The rear half of a robot's thin plastic torso needs an inner fixing on its left side, to hold it to an upright steel plate. We build 150 a year.

Datum: the plate's rear face and the robot's centre plane; heights are from the floor. The fixing acts 140 mm left of centre. The 3 mm plate has a 4.5 mm hole at 750 mm and an M4 thread at 871 mm. The shell slides on from behind and must find its place by itself. One screw per side may show from outside, the upper one.

The shell's inside is a free surface, supplied separately. At 140 mm from centre it lies about 82 mm behind the plate at the upper fixing, and about 128 mm at the lower one, since the torso narrows upward.

Someone leaning on the shell can load this side with 55 N in any direction.

One end must match a free surface and the other a flat plate, and only 150 are needed. That points to printing in ABS, which also bonds to the shell.

The rib is 14 mm thick and 141 mm high. Two arms, each 20 mm high, reach forward to the plate from a spine at the back; the middle is cut away. The shell closes in on nearly the whole back of the rib, most of all at the top, so the back is trimmed to the surface less a 0.2 mm glue line. Seen from behind, the bond is 14 mm wide from a height of about 795 mm up, and tapers away over the 55 mm below: 14 × 86 + 14 × 55 / 2, less the screw's way, or about 15 cm². The trim also cuts into the outer side of the upper arm, from 58 mm behind the plate. From there back that arm relies on the bond, which should be pull-tested.

The lower arm has a 4 mm hole for a dowel, which finds the plate first. The upper arm takes an M4 screw from behind, down a 9.6 mm way that leaves 10 mm of plastic under the head.

Sideways, 55 N on one 75 mm arm gives 4.1 N·m, or about 7 MPa in a whole section. The upper arm is not whole at its root: the trim leaves it 13 mm wide at the bottom and 8 mm at the top, with the screw's way open on the outer side. Without help from the bonded shell it would see about 20 MPa there, and printed ABS breaks at roughly 30 MPa along its layers, so the bond must hold. Printed lying on its side, the rib has its layers running along the arms.

CAD program (CadQuery, mm):

```python
"""Left rear rib. The steel plate is the bulkhead; its rear face lies at Y = 22, and +Y is forward."""

import math
import cadquery as cq

CLEAR = {3: 3.4, 4: 4.5, 5: 5.5, 6: 6.6, 8: 9}
BOND = 0.2  # glue line
BULKHEAD_Y = 25
BULKHEAD_T = 3
WALL = 3.5
DRAFT = 0.055
TORSO_ROWS = ((668, 193, 181, 190, 2.3), (686, 191, 175, 187, 2.6), (731, 185, 161, 178, 4), (800, 173, 141, 163, 5.5), (867, 159, 122, 147, 6.5), (934, 144, 103, 130, 7), (985, 131, 88, 113, 7),
              (1003, 119, 81, 101, 5.5), (1016, 99, 73, 85, 4), (1022, 74, 60, 66, 2.8), (1024, 46, 42, 43, 2), (1026, 15, 15, 15, 2))
RIB_X = 140
RIB_T = 14
RIB_PAD = 20
RIB_LAND = 10
REAR_RIB_Z = (750, 871)  # the upper ones at the back are the two screws that show
UP = (0, 0, 1)


def drill(point, d, depth):
    """A drilled hole's cylinder, running back from the point."""
    return cq.Workplane("XZ", origin=point).circle(d / 2).extrude(depth)


def row_at(rows, t):
    """The row at the share t of the way up, on curves that never overshoot the given rows."""
    steps = [math.hypot(b[0] - a[0], b[1] - a[1]) for a, b in zip(rows, rows[1:])]
    rates = [[(v - u) / h for u, v in zip(a, b)] for a, b, h in zip(rows, rows[1:], steps)]
    slopes = [rates[0], *([2 * p * q / (p + q) if p * q > 0 else 0 for p, q in zip(a, b)] for a, b in zip(rates, rates[1:])), rates[-1]]
    s, k = t * sum(steps), 0
    while k < len(steps) - 1 and s > steps[k]:
        s, k = s - steps[k], k + 1
    t, h = s / steps[k], steps[k]
    return [(1 + 2 * t) * (1 - t) ** 2 * a + t * (1 - t) ** 2 * h * p + t * t * (3 - 2 * t) * b + t * t * (t - 1) * h * q for a, b, p, q in zip(rows[k], rows[k + 1], slopes[k], slopes[k + 1])]


def rim(row, turn):
    z, half, front, back, full = row
    c, s = math.cos(turn), math.sin(turn)
    return cq.Vector(half * c, front * math.sqrt(1 - abs(c) ** full) if s > 0 else back * s, z)


def skin(rows, inset, levels=36, spokes=24):
    """The back half of a shell's shape, inset from its outside. It runs on past the seam with draft."""
    sections, past = [], 10 - inset
    start, end = cq.Vector(-DRAFT, -1, 0), cq.Vector(-DRAFT, 1, 0)
    for k in range(levels + 1):
        below, row, above = (row_at(rows, k / levels + e) for e in (-0.001, 0, 0.001))
        points = []
        for j in range(spokes + 1):
            turn = -math.pi * j / spokes
            out = (rim(row, turn + 0.001) - rim(row, turn - 0.001)).cross(rim(above, turn) - rim(below, turn)).normalized()
            if j in (0, spokes):
                out = cq.Vector(out.x, 0, out.z).normalized()
            if k in (0, levels):
                out = cq.Vector(UP) if out.z > 0.9 else cq.Vector(out.x, out.y, 0) * (1 / (1 - out.z ** 2))
            points.append(rim(row, turn) - out * inset)
        corners = [points[-1], points[-1] + end * past, points[0] - start * past, points[0]]
        pace = (points[1] - points[0]).Length
        curve = cq.Edge.makeSpline(points, tangents=[start * pace, end * pace], parameters=list(range(spokes + 1)), scale=False)
        sections.append(cq.Wire.assembleEdges([curve, *(cq.Edge.makeLine(a, b) for a, b in zip(corners, corners[1:]))]))
    return cq.Workplane(obj=cq.Solid.makeLoft(sections))


def make_left_rear_rib():
    """A rib bonded inside a torso shell; its two pads bear on the bulkhead"""
    heights, seat, reach = REAR_RIB_Z, BULKHEAD_Y - BULKHEAD_T, 100
    z0, z1, x = heights[0] - RIB_PAD / 2, heights[1] + RIB_PAD / 2, -RIB_X
    middle = (z0 + z1) / 2

    web = (
        cq.Workplane(origin=(x, -(reach + 30) / 2, middle))
        .box(RIB_T, reach - 30, z1 - z0)
        .intersect(skin(TORSO_ROWS, WALL + BOND))
    )
    pads = cq.Workplane(origin=(x, (seat - 35) / 2, middle)).box(RIB_T, seat + 35, z1 - z0)
    window = (
        cq.Workplane("YZ", origin=(x, seat, middle))
        .rect(150, z1 - z0 - 2 * RIB_PAD)
        .extrude(RIB_T, both=True)
        .edges("|X")
        .fillet(12)
    )
    return (
        web.union(pads)
        .cut(window)
        .cut(drill((x, seat, heights[1]), CLEAR[4], 20))
        .cut(drill((x, seat - RIB_LAND, heights[1]), 9.6, 150))
        .cut(drill((x, seat, heights[0]), 4, 10))
    )


result = make_left_rear_rib()
```
